Between a motor's rear shield and its encoder housing we need a sealed cover that also keeps the encoder in line: the coupling inside bears only 0.2 mm of offset over four such joints.

From the front joint, z = 0, rearward positive, 90° on top as seen from the rear:

- Shield: bore 123 H7, 7.3 mm deep, rim about 130 mm; M4 threads, 11 mm deep, on a 109 mm circle at 45, 135, 225 and 315°, starting at z = −7.3.
- A board and its leads fill 92 mm diameter up to z = 21.
- Coupling: 25 mm across, z = 42.5 to 73.5. Its M3 clamp screw at z = 47, 9 mm above the axis, is tightened from the 0° side after closing.
- Encoder housing: joint at z = 84, 92 mm across, spigot 71.98 mm, 7 mm long; M4 screws on an 81 mm circle at 45° and so on. A 70 mm disc reaches forward to z = 72.

Coolant spray, IP65. 1,500 a year; dealers must be able to open it.

The cover steps from a wide bell to a narrow throat, which suits a gravity die casting in A356. Both registers are then turned.

The bell is 131 mm across and 38 mm long, enough for the board's leads. The throat is 92 mm, with 4.5 mm of wall, and twelve tapering ribs tie it to the bell. At the front a 122.98 mm h7 spigot, at the rear a 72 mm H7 bore: only 0.02 mm of nominal play at each, since the coupling has little offset to spare. The front spigot has a groove for a 2 mm O-ring.

Long M4 screws run through bosses inside the bell, with their heads sunk 5.5 mm; they take sealing washers. The threads for the encoder housing are blind and lie outside its spigot.

An M8 port on a flat pad lies in line with the clamp screw and is plugged afterwards. Two notches in the front joint take a lever, because a greased O-ring holds the cover fast.

CAD program (build123d, mm):

```python
"""Feedback cover."""

import functools
import math
from build123d import *

STOCK = 1  # on the cut faces of the castings
SPIGOT_LENGTH, SPIGOT_PLAY = 7, 0.08
ENCODER_PLAY = 0.02  # on the four pilots from the rear shield to the encoder, which keep the coupling in line
GROOVE_WIDTH = 2.7
GROOVE_DEPTH = 1.65
GROOVE_AT = 3.4
PRY_ANGLES, PRY_WIDTH, PRY_REACH, PRY_DEPTH, PRY_CORNER = (65, 245), 10, 3, 1.5, 2  # two notches for prising the cover off
PITCH = {2.5: 0.45, 3: 0.5, 4: 0.7, 6: 1, 8: 1.25}
TAP_DRILL = {2.5: 2.05, 3: 2.5, 4: 3.3, 6: 5, 8: 6.8}
CLEARANCE = {2.5: 2.9, 3: 3.4, 4: 4.5, 6: 6.6}
DRILL_POINT = 140
FLANGE_THICK = 16
CORNERS = (45, 135, 225, 315)
HOUSING_AT, HOUSING_LENGTH = FLANGE_THICK, 180
REAR_AT = HOUSING_AT + HOUSING_LENGTH
REAR_LENGTH = 42
COVER_REGISTER, COVER_CIRCLE, COVER_THREAD = 123, 109, 11
COVER_AT = REAR_AT + REAR_LENGTH
BELL_D, BELL_END_D, BELL_LENGTH, COVER_LENGTH = 131, 126, 38, 84
THROAT_D, COVER_RIB_D = 92, 108
RIBS, RIB_TOP, RIB_FLANK = 12, 2.6, 9
BELL_INSIDE, COVER_WALL, COVER_BOSS_D, COVER_SINK, COVER_SINK_DEPTH = 116.5, 4.5, 13, 8, 5.5
THROAT_REGISTER, THROAT_RING, CAP_CIRCLE = 72, 16, 81
PORT_THREAD, PORT_FACE, PORT_SPOT, PORT_PAD = 8, 48, 15, 18
COUPLING_AT = 280.5
CLAMP_OFFSET = 9
CLAMP_AT = 4.5
PORT_AT = COUPLING_AT + CLAMP_AT - COVER_AT


def polar(radius, angle):
    return radius * math.cos(math.radians(angle)), radius * math.sin(math.radians(angle))


def on_circle(diameter, angles):
    return [polar(diameter / 2, a) for a in angles]


def slope(angle):
    return math.tan(math.radians(angle))


def rounded(points, closed=True):
    """The corners as (x, y, radius of the arc that ends there): a corner with a third number becomes an arc, positive to the left."""
    path = []
    for k, p in enumerate(points):
        if len(p) == 2 or not closed and k in (0, len(points) - 1):
            path.append((p[0], p[1], 0))
            continue
        corner = Vector(p[:2])
        back, on = ((Vector(q[:2]) - corner).normalized() for q in (points[k - 1], points[(k + 1) % len(points)]))
        reach = p[2] / math.tan(math.acos(back.dot(on)) / 2)
        start, end = corner + back * reach, corner + on * reach
        path += [(start.X, start.Y, 0), (end.X, end.Y, math.copysign(p[2], on.cross(back).Z))]
    return path


def outline(points, plane=Plane.XY):
    """A closed outline; a third number rounds that corner."""
    path = rounded(points)
    with BuildSketch(plane) as sketch:
        with BuildLine():
            for a, b in zip(path, path[1:] + path[:1]):
                RadiusArc(a[:2], b[:2], -b[2]) if b[2] else Line(a[:2], b[:2])
        make_face()
    return sketch.sketch


def turned(points, arc=360):
    """A body of revolution about z from (radius, z) corners."""
    with BuildPart() as body:
        revolve(outline(points, Plane.XZ), Axis.Z, arc)
    return body.part


def ring(bore, outside, start, end):
    return turned([(bore / 2, start), (outside / 2, start), (outside / 2, end), (bore / 2, end)])


def drill_depth(size, thread):
    return thread + 3 * PITCH[size]


def drill_tip(diameter):
    return diameter / 2 / slope(DRILL_POINT / 2)


def tapped(size, thread):
    """A blind tapped hole, from z = 0 downward."""
    core, depth = TAP_DRILL[size], drill_depth(size, thread)
    return turned([(0, 0), (size / 2, 0), (size / 2, -thread), (core / 2, -thread), (core / 2, -depth), (0, -depth - drill_tip(core))])


def facing(origin, way):
    """A place whose z points the given way."""
    return Location(Plane(origin, z_dir=way))


def spigot(register, root, way, play=SPIGOT_PLAY):
    """Contour of a sealed spigot from its end to its root, with the lead-in for the bore."""
    r, end = (register - play) / 2, root + way * SPIGOT_LENGTH
    return [(r - 0.4, end), (r, end - way), (r, root)]


def groove(register, root, way):
    middle = root + way * GROOVE_AT
    return ring(register - 2 * GROOVE_DEPTH, register + 2, middle - GROOVE_WIDTH / 2, middle + GROOVE_WIDTH / 2)


def pry_notches(rim):
    """What is cut from a cover's joint face at z = 0, at a rim of that diameter"""
    with BuildPart() as notches:
        with BuildSketch():
            with PolarLocations(rim / 2, len(PRY_ANGLES), PRY_ANGLES[0]):
                RectangleRounded(2 * PRY_REACH, PRY_WIDTH, PRY_CORNER)
        extrude(amount=PRY_DEPTH)
    return notches.part


def gusset(root, start, end):
    """A drafted rib along +x; start and end are (radius of its crest, z)."""
    with BuildPart() as rib:
        sections = []
        for crest, z in (start, end):
            foot = RIB_TOP / 2 + (crest - root) * slope(RIB_FLANK)
            sections.append(outline([(root, -foot), (crest, -RIB_TOP / 2), (crest, RIB_TOP / 2), (root, foot)], Plane.XY.offset(z)))
        loft(sections, ruled=True)
    return rib.part


def pad(width, root, start, end, flare=0):
    """A flat, drafted pad along +x; start and end are (distance of its face, z)."""
    with BuildPart() as block:
        sections = []
        for face, z in (start, end):
            half = width / 2 - (z - start[1]) * slope(1)
            foot = half + (face - root) * slope(flare)
            sections.append(outline([(root, -foot), (face, -half), (face, half), (root, foot)], Plane.XY.offset(z)))
        loft(sections, ruled=True)
    return block.part


COVER_FRONT_FACE = [(COVER_CIRCLE / 2 - 8, -SPIGOT_LENGTH), *spigot(COVER_REGISTER, 0, -1, ENCODER_PLAY), (BELL_D / 2 + 2, 0)]
COVER_THROAT = [(THROAT_D / 2 + 2, COVER_LENGTH), (THROAT_REGISTER / 2 + 0.6, COVER_LENGTH), (THROAT_REGISTER / 2, COVER_LENGTH - 1.5),
                (THROAT_REGISTER / 2, COVER_LENGTH - THROAT_RING - 1)]
PORT = facing((PORT_FACE, CLAMP_OFFSET, PORT_AT), (1, 0, 0))


@functools.cache
def feedback_cover_casting():
    rim, end, inside = -SPIGOT_LENGTH - STOCK, COVER_LENGTH + STOCK, THROAT_D / 2 - COVER_WALL
    with BuildPart() as casting:
        add(turned([(BELL_INSIDE / 2, rim), (COVER_REGISTER / 2 + STOCK, rim), (COVER_REGISTER / 2 + STOCK + 0.2, -STOCK), (BELL_D / 2, -STOCK),
                    (BELL_END_D / 2, BELL_LENGTH, 1.5), (THROAT_D / 2 + 0.8, BELL_LENGTH, 2), (THROAT_D / 2, end), (THROAT_REGISTER / 2 - STOCK - 0.4, end),
                    (THROAT_REGISTER / 2 - STOCK, COVER_LENGTH - THROAT_RING), (inside, COVER_LENGTH - THROAT_RING - 3, 3),
                    (inside + 0.8, BELL_LENGTH - COVER_WALL, 3), (BELL_INSIDE / 2 - 0.8, BELL_LENGTH - COVER_WALL, 3)]))
        with PolarLocations(0, RIBS):
            add(gusset(THROAT_D / 2 - 2, (COVER_RIB_D / 2, BELL_LENGTH - 1), (THROAT_D / 2 - 0.1, COVER_LENGTH)))
        with Locations(*on_circle(COVER_CIRCLE, CORNERS)):  # bosses for the screws
            add(turned([(0, rim), (COVER_BOSS_D / 2 - 0.8, rim), (COVER_BOSS_D / 2, BELL_LENGTH - 2), (0, BELL_LENGTH - 2)]))
        add(port_pad())
    return casting.part


def port_pad():
    with BuildPart() as block:
        with Locations((0, CLAMP_OFFSET, 0)):
            add(pad(PORT_PAD, THROAT_D / 2 - 8, (PORT_FACE + STOCK, BELL_LENGTH - 1), (PORT_FACE + STOCK - 0.4, PORT_AT + PORT_PAD / 2)))
        add(ring(0, THROAT_D - COVER_WALL, 0, COVER_LENGTH), mode=Mode.SUBTRACT)
    return block.part


with BuildPart() as cover:
    add(feedback_cover_casting())
    add(turned([*COVER_FRONT_FACE, (COVER_FRONT_FACE[-1][0], -10), (COVER_FRONT_FACE[0][0], -10)]), mode=Mode.SUBTRACT)
    add(turned([*COVER_THROAT, (0, COVER_THROAT[-1][1]), (0, 90), (COVER_THROAT[0][0], 90)]), mode=Mode.SUBTRACT)
    add(groove(COVER_REGISTER, 0, -1), mode=Mode.SUBTRACT)
    with Locations(*[(x, y, BELL_LENGTH) for x, y in on_circle(COVER_CIRCLE, CORNERS)]):
        CounterBoreHole(CLEARANCE[4] / 2, COVER_SINK / 2, COVER_SINK_DEPTH)
    with Locations(*[(x, y, COVER_LENGTH) for x, y in on_circle(CAP_CIRCLE, CORNERS)]):
        add(tapped(4, COVER_THREAD), mode=Mode.SUBTRACT)
    with Locations(PORT):
        add([ring(0, PORT_SPOT, 0, 10), ring(0, PORT_THREAD, -12, 0)], mode=Mode.SUBTRACT)
    add(pry_notches(BELL_D), mode=Mode.SUBTRACT)

result = cover.part
```
